Needed: the rear end of a servo motor's frame, holding the shaft's rear bearing and the position encoder. All z are from the motor's mounting face, running back.
- Housing joint at z = 121: bore 123 mm, register 6 mm, cord ring 1.5 mm. The outline follows the housing, 130 mm square with lobes to ±42 mm and corner channels at radius 64.
- Four M5 x 65 screws at (-58, 35) and its quarter turns, heads at z = 176.
- Bearing 20 x 47 x 14 from z = 150.5, free to slide, with a wave washer behind it (2.2 mm fitted, 90 N). Radial load 245 N.
- Encoder, 35 mm across: 28 mm pilot, 2 mm long, two M3 screws 40 mm apart. It must run true to the bearing.
- The shaft's hub has radial set screws at z = 186, tightened with the encoder off.
- Encoder cover at z = 176: bore 79 mm, 5.5 mm deep, cord ring, four M4 on a 96 mm circle at 45°, 7 mm engaged.
- Wash-down. 20,000 a year.

Lobes, bosses and ribs come free in a die casting, so this is A380, turned on both sides and tapped in a jig.

The bearing seat is 47.02 mm, so the outer ring slides and the washer can push it. The encoder's 28 mm pilot bore opens into the same passage and is cut in one chucking with that seat. The encoder's centring therefore doesn't depend on a second clamping. The squareness of its seat does, since that face is turned from the other side; for that cut the part is located on its finished joint face and register.

The encoder's seat is raised to z = 181, level with the top of the cover's spigot. The set screws at z = 186 then stand clear, and a straight driver reaches them from the side.

The end wall is 4.5 mm thick. Four 3 mm ribs tie it to the bearing boss and lead to bosses for the cover's screws, which are tapped 8 mm deep. The eight lobes are cored from the joint face, which avoids thick metal, and the long M5 screws pass through four of the hollows.

The part in FreeCAD (millimetres):

```python
"""Rear shield."""

import math
import FreeCAD as App
import Part
from FreeCAD import Vector

FRAME = 130  # square of flange and housing
TIE_X, TIE_Y = -58, 35  # one shield screw; the others follow at quarter turns
HOUSING_END = 121
REAR_END = 176
LOBE, CHANNEL_R = 42, 64  # half width of the housing's flats, and the floor of its corner channels, which clears the 16 mm washers of the M8 flange bolts
GROOVES, GROOVE_W, GROOVE_DEPTH = (19.5, 25, 30.5), 2.5, 2
STOCK = 0.5  # on the cast faces that are machined
REGISTER_D, REGISTER_H, REGISTER_PLAY = 123, 6, 0.04
GLAND_W = 2
GLAND_DEPTH = 1.15
REAR_BEARING, REAR_BEARING_AT = (20, 47, 14), 150.5  # 6204
WAVE_H = 2.2
COVER_EAR_PCD = 96
COVER_SEAT_D, COVER_SEAT_H = 79, 5
ENCODER_D = 35
ENCODER_PCD = 40
ENCODER_AT = REAR_END + COVER_SEAT_H
PILOT_D = 28
ORIGIN, X_AXIS, Z_AXIS = Vector(0, 0, 0), Vector(1, 0, 0), Vector(0, 0, 1)


def polar(radius, angle):
    return radius * math.cos(math.radians(angle)), radius * math.sin(math.radians(angle))


def turned(point, angle):
    return polar(math.hypot(*point), math.degrees(math.atan2(point[1], point[0])) + angle)


def span(middle, size):
    return middle - size / 2, middle + size / 2


TIES = [turned((TIE_X, TIE_Y), 90 * k) for k in range(4)]
COVER_EARS = [polar(COVER_EAR_PCD / 2, 45 + 90 * k) for k in range(4)]
ENCODER_EARS = [(-ENCODER_PCD / 2, 0), (ENCODER_PCD / 2, 0)]


def path(points, inset=0, closed=True):
    """The edges through (x, y); a third number rounds that corner. An inset moves the rounded corners inwards."""
    corners, edges = [], []
    for i, p in enumerate(points):
        corner = Vector(p[0], p[1], 0)
        if len(p) == 2:
            corners.append([corner])
            continue
        back, on = [(Vector(*points[j % len(points)][:2], 0) - corner).normalize() for j in (i - 1, i + 1)]
        half = back.getAngle(on) / 2
        inwards = (back + on).normalize()
        centre = corner + inwards * (p[2] / math.sin(half))
        radius = p[2] - inset
        start, end = [centre + (corner + way * (p[2] / math.tan(half)) - centre) * (radius / p[2]) for way in (back, on)]
        corners.append([start, centre - inwards * radius, end])
    for i, corner in enumerate(corners):
        if len(corner) == 3:
            edges.append(Part.Arc(*corner).toShape())
        if closed or i < len(corners) - 1:
            edges.append(Part.LineSegment(corner[-1], corners[(i + 1) % len(corners)][0]).toShape())
    return edges


def ring(points):
    """A solid of revolution about z through (radius, z); a third number rounds that corner."""
    section = Part.Face(Part.Wire(path(points)))
    return section.rotated(ORIGIN, X_AXIS, 90).revolve(ORIGIN, Z_AXIS, 360)


def block(x, y, z, draft=0):
    """A block over three spans. With draft it narrows from the first end of the z span to the second."""
    inset = abs(z[1] - z[0]) * math.tan(math.radians(draft))
    wires = []
    for height, d in ((z[0], 0), (z[1], inset)):
        (x0, x1), (y0, y1) = (x[0] + d, x[1] - d), (y[0] + d, y[1] - d)
        wires.append(Part.makePolygon([Vector(*p, height) for p in [(x0, y0), (x1, y0), (x1, y1), (x0, y1), (x0, y0)]]))
    return Part.makeLoft(wires, True, True)


def peg(at, way, d, length, draft=0):
    """A round post or hole from a point along a direction, which narrows by its draft."""
    if draft:
        return Part.makeCone(d / 2, d / 2 - length * math.tan(math.radians(draft)), length, Vector(*at), Vector(*way))
    return Part.makeCylinder(d / 2, length, Vector(*at), Vector(*way))


def register(face, way, d, height):
    """The turned outline of a spigot with its sealing ring's groove and lead-in, from the face that it stands on."""
    r, (near, far) = (d - REGISTER_PLAY) / 2, span(height / 2 - 0.2, GLAND_W)
    steps = [(r, 0), (r, near), (r - GLAND_DEPTH, near), (r - GLAND_DEPTH, far), (r, far), (r, height - 0.5), (r - 0.5, height)]
    return [(radius, face + way * z) for radius, z in steps]


def body_outline(z, inset=0):
    """The section of housing and rear shield: four grooved flats and four corner channels. The top (+y) lacks the innermost groove on each side, like the housing's."""
    half, lobe, floor = FRAME / 2 - inset, LOBE - inset, CHANNEL_R - inset
    reach = math.sqrt(floor ** 2 - lobe ** 2)  # where the lobe's side meets the channel's floor
    bottom = half - GROOVE_DEPTH
    edges = []
    for side in range(4):
        points = [(reach, -lobe), (half, -lobe, 2)]
        for at in sorted(s * at for at in GROOVES[side == 1:] for s in (-1, 1)):
            low, high = span(at, GROOVE_W + 2 * inset)
            points += [(half, low), (bottom, low, 0.8), (bottom, high, 0.8), (half, high)]
        points += [(half, lobe, 2), (reach, lobe)]
        channel = Part.Arc(Vector(reach, lobe, 0), Vector(*polar(floor, 45), 0), Vector(lobe, reach, 0)).toShape()
        edges += [edge.rotated(ORIGIN, Z_AXIS, 90 * side) for edge in path(points, closed=False) + [channel]]
    return Part.Wire(edges).translated(Vector(0, 0, z))


REAR_BOSS_AT, REAR_WALL_AT, PILOT_END = 146.5, 171.5, 168.5
REAR_SEAT_END = REAR_BEARING_AT + REAR_BEARING[2] + WAVE_H
REAR_BEARING_BORE = [(24.1, REAR_BOSS_AT), (23.51, REAR_BOSS_AT + 1), (23.51, REAR_SEAT_END), (18, REAR_SEAT_END)]  # 47 H7: the outer ring floats
REAR_REGISTER = register(HOUSING_END, -1, REGISTER_D, REGISTER_H)
COVER_REGISTER = register(REAR_END, 1, COVER_SEAT_D, COVER_SEAT_H)
PILOT_BORE = [(PILOT_D / 2 + 0.5, ENCODER_AT), (PILOT_D / 2, ENCODER_AT - 0.5), (PILOT_D / 2, PILOT_END)]  # 28 H7, bored in one chucking with the bearing's seat
COVER_TAP, ENCODER_TAP = 8, 6.5


def rear_shield_pockets():
    """The eight lobes are cored out from the joint face; the shield's screws pass through four of them"""
    front, corners = HOUSING_END - STOCK, [(60.2, 22.8), (62.7, 39), (49.6, 39)]
    inset = (REAR_WALL_AT - front) * math.tan(math.radians(1))
    pockets = []
    for side in (1, -1):
        lobe = [(x, side * y, 2.3) for x, y in corners][::side]
        foot = Part.Wire(path(lobe)).translated(Vector(0, 0, front))
        end = Part.Wire(path(lobe, inset)).translated(Vector(0, 0, REAR_WALL_AT))
        pockets.append(Part.makeLoft([foot, end], True, True))
    return [solid.rotated(ORIGIN, Z_AXIS, 90 * k) for solid in pockets for k in range(4)]


def rear_shield_casting():
    front, mouth, top = HOUSING_END - STOCK, HOUSING_END - REGISTER_H - STOCK, REAR_END + COVER_SEAT_H + STOCK
    casting = Part.makeLoft([body_outline(front), body_outline(REAR_END, 0.65)], True, True)
    casting = casting.fuse(ring([(0, mouth), (61.8, mouth), (62.1, front), (0, front)]))
    casting = casting.fuse(ring([(35.5, REAR_END), (36, top), (39.8, top), (40.1, REAR_END)]))
    casting = casting.cut(ring([(0, REAR_END), (0, REAR_WALL_AT + 1), (22.8, REAR_WALL_AT + 1, 1), (23.2, REAR_END)]))  # the encoder's seat stands in a hollow
    casting = casting.fuse([peg((x, y, REAR_WALL_AT), (0, 0, 1), d, top - REAR_WALL_AT, 3) for (x, y), d in [((0, 0), ENCODER_D + 1.5), *[(at, 8) for at in ENCODER_EARS]]])
    casting = casting.cut(ring([(0, mouth), (58.9, mouth), (57.8, REAR_WALL_AT, 2), (28.2, REAR_WALL_AT, 1.5), (27.4, REAR_BOSS_AT), (23.2, REAR_BOSS_AT), (22.6, REAR_SEAT_END - STOCK), (18.6, REAR_SEAT_END - STOCK),
                                (18.4, PILOT_END, 1), (PILOT_D / 2 - 0.3, PILOT_END), (PILOT_D / 2 - 0.8, top), (0, top)]))
    # ribs, with bosses for the cover's screws
    rib = block((26, 60), span(0, 3), (REAR_WALL_AT + 1, 158), 2.5)
    boss = peg((COVER_EAR_PCD / 2, 0, REAR_WALL_AT + 1), (0, 0, -1), 9, 9.5, 3)
    casting = casting.fuse([shape.rotated(ORIGIN, Z_AXIS, 45 + 90 * k) for k in range(4) for shape in (rib, boss)])
    return casting.cut([*rear_shield_pockets(), *[peg((x, y, REAR_END), (0, 0, -1), 6, REAR_END - REAR_WALL_AT, 3) for x, y in TIES]])


shield = rear_shield_casting()
shield = shield.cut(ring([(90, HOUSING_END), *REAR_REGISTER, (56, HOUSING_END - REGISTER_H), (56, 110), (90, 110)]))
shield = shield.cut(ring([(45, REAR_END), *COVER_REGISTER, *PILOT_BORE, (0, PILOT_END), (0, 185), (45, 185)]))
shield = shield.cut(ring([(0, REAR_BOSS_AT), *REAR_BEARING_BORE, (0, REAR_SEAT_END)]))
shield = shield.cut([peg((x, y, REAR_END), (0, 0, -1), 4, COVER_TAP) for x, y in COVER_EARS])
shield = shield.cut([peg((x, y, ENCODER_AT), (0, 0, -1), 3, ENCODER_TAP) for x, y in ENCODER_EARS])

result = shield.removeSplitter()
Part.show(result)
```
